Upper half of a small box on the back of a glove. It shields an air distributor and keeps the hoses on it when they are tugged; the box itself holds no pressure. 20,000 a year.

Origin: centre of the seam with the lower half; x to the fingers, z up, mm. The lower half's rim is 40 x 86, with bowed front and ends. It has 2.5 holes at (0, ±36.5), with screw seats at z -3 and recesses round the holes, 1 deep and 4.7 across at the bottom.

The distributor is a 9 tube along y at z 0. Hoses of 6.5 leave it forward at y ±8.5 and ±25.5, and rearward at y ±25.5. The two rear ones are long and get pulled. Their barbs have a 4.2 root from x -4.5 and a crest at x -8.5.

Sleeves brush over it, so keep it low and smooth.

The cover needs to clear a tube of 4.5 mm radius, so it is 7 mm high with a 1.6 mm wall. Its outer edge is rounded to 2.2 mm for sleeves. ABS is moulded with 2 degrees of draft, and the parting steps round the hose notches.

The notches are half rounds of 6.8 mm for the 6.5 mm hoses. Two saddle ribs at y ±17 keep the distributor down in the lower half, with 0.1 mm of play. Two more ribs cross the rear hoses at x -6.7, between barb root and crest. They close to 6.2 mm there and squeeze the hose behind its barb, so a tug does not easily draw it off.

Two bosses at (0, ±36.5) reach 1 mm below the seam into the lower half's recesses and line the halves up. Their pilots take 2.2 mm screws from below, so no head shows on top. A field 0.3 mm deep, 3.2 mm inside the edge, is sunk for a label.

The model, in build123d:

```python
"""Manifold cover."""

import math
from build123d import *

HOSE_D = 6.5
BOX_HALF_W, BOX_REAR, BOX_END, BOX_FRONT, BOX_SHOULDER = 20, 36, 43, 41, 14
BASE_H = 12
COVER_H = 7
BOX_WALL = 1.6
BOX_CORNER = 4
BOX_SCREW_Y = 36.5
BELLY_HALF = 28
BELLY_SLOPE = 28
PORT_PITCH = 17
RAIL_D = 9
RAIL_HALF = 31.3
RAIL_CAP_T = 1.2
PORT_YS = [(k - 1.5) * PORT_PITCH for k in range(4)]
LABEL_INSET, LABEL_DEPTH = 3.2, 0.3
HOSE_GRIP_X, HOSE_GRIP_D = -6.7, 6.2  # ribs squeeze the two long hoses behind their barbs
RIB_T = 1.4
UP = (Align.CENTER, Align.CENTER, Align.MIN)


def spun(points, axis=Axis.X):
    """A solid of revolution from (along, radius) points."""
    with BuildPart() as part:
        with BuildSketch(Plane(axis.position, x_dir=axis.direction, z_dir=Plane(axis.position, z_dir=axis.direction).x_dir)):
            Polygon(*points, align=None)
        revolve(axis=axis)
    return part.part


def rod(d, start, end, axis=Axis.X, end_d=None):
    return spun([(start, 0), (start, d / 2), (end, (end_d or d) / 2), (end, 0)], axis)


def drafted(section, plane, depth, taper):
    """A sketch drawn out from a parting plane, with draft; a negative depth goes the other way."""
    with BuildPart() as part:
        with BuildSketch():
            add(section)
        extrude(amount=abs(depth), taper=taper)
        if depth < 0:
            mirror(about=Plane.XY, mode=Mode.REPLACE)
    return part.part.moved(Location(plane))


def box_outline(inset=0):
    with BuildSketch() as sketch:
        with BuildLine():
            Line((-BOX_HALF_W, BOX_REAR), (-BOX_HALF_W, -BOX_REAR))
            ThreePointArc((-BOX_HALF_W, -BOX_REAR), (0, -BOX_END), (BOX_SHOULDER, -BOX_FRONT))
            ThreePointArc((BOX_SHOULDER, -BOX_FRONT), (BOX_HALF_W, 0), (BOX_SHOULDER, BOX_FRONT))
            ThreePointArc((BOX_SHOULDER, BOX_FRONT), (0, BOX_END), (-BOX_HALF_W, BOX_REAR))
        make_face()
        fillet(sketch.vertices(), BOX_CORNER)
        if inset:
            offset(amount=-inset)
    return sketch.sketch


def box_depth(side):
    return COVER_H if side > 0 else BASE_H


def box_form(side, inset=0):
    """One half of the manifold box as a solid, from the parting at z = 0 toward side."""
    block, slope = drafted(box_outline(inset), Plane.XY, side * (box_depth(side) - inset), 2), math.radians(BELLY_SLOPE)
    with BuildPart() as part:
        add(block)
        if side < 0:
            with BuildSketch(Plane.YZ):
                with Locations((BELLY_HALF - inset * math.tan(slope / 2), inset - BASE_H)):
                    Polygon((0, 0), (BOX_HALF_W, 0), (BOX_HALF_W, BOX_HALF_W * math.tan(slope)), align=None)
                mirror(about=Plane.YZ)
            extrude(amount=BOX_END, both=True, mode=Mode.SUBTRACT)
        outside = [edge for face in part.faces() if side * face.normal_at().Z > 0.5 for edge in face.edges()]
        fillet([edge for edge in outside if outside.count(edge) == 1], 2.2 - inset)
    return part.part


RAIL_PORTS = [Axis((0, y, 0), (x, 0, 0)) for x, ys in ((1, PORT_YS), (-1, PORT_YS[::3])) for y in ys]


def hose_notches():
    return [rod(HOSE_D + 0.3, RAIL_D, BOX_HALF_W + 1, axis) for axis in RAIL_PORTS]


def box_half(side):
    outside, room, notches = box_form(side), box_form(side, BOX_WALL), hose_notches()
    rail = rod(RAIL_D + 0.2, -RAIL_HALF - RAIL_CAP_T, RAIL_HALF + RAIL_CAP_T, Axis.Y)
    grips = [rod(HOSE_GRIP_D, 0, RAIL_D, axis) for axis in RAIL_PORTS[4:]]
    within = box_form(side, BOX_WALL / 2)
    with BuildPart() as ribs:
        with BuildSketch(Plane.XY.offset(side * (box_depth(side) - 1))):  # saddles for the distributor
            with Locations((0, -PORT_PITCH), (0, PORT_PITCH)):
                Rectangle(RAIL_D + 3, 1.2)
        extrude(amount=-side * (box_depth(side) - 2), taper=0.6)
        with BuildSketch(Plane.XY.offset(side * (box_depth(side) - 1))):  # hose grips
            with Locations([(HOSE_GRIP_X, y) for y in PORT_YS[::3]]):
                Rectangle(RIB_T, 12)
        extrude(amount=-side * (box_depth(side) - 1.2), taper=0.6)
        add(within, mode=Mode.INTERSECT)
    with BuildPart() as part:
        add(outside)
        add(room, mode=Mode.SUBTRACT)
        add(ribs.part)
        add([rail, *grips, *notches], mode=Mode.SUBTRACT)
    return part.part


BOX_SCREWS = [(0, -BOX_SCREW_Y), (0, BOX_SCREW_Y)]

half, label = box_half(1), box_outline(LABEL_INSET)
with BuildPart() as part:
    add(half)
    with BuildSketch(Plane.XY.offset(COVER_H)):
        add(label)
    extrude(amount=-LABEL_DEPTH, mode=Mode.SUBTRACT)
    with Locations([(x, y, -1) for x, y in BOX_SCREWS]):
        Cone(2.2, 2.35, COVER_H, align=UP)
        Cone(0.9, 0.82, COVER_H - 0.4, align=UP, mode=Mode.SUBTRACT)

result = part.part
```
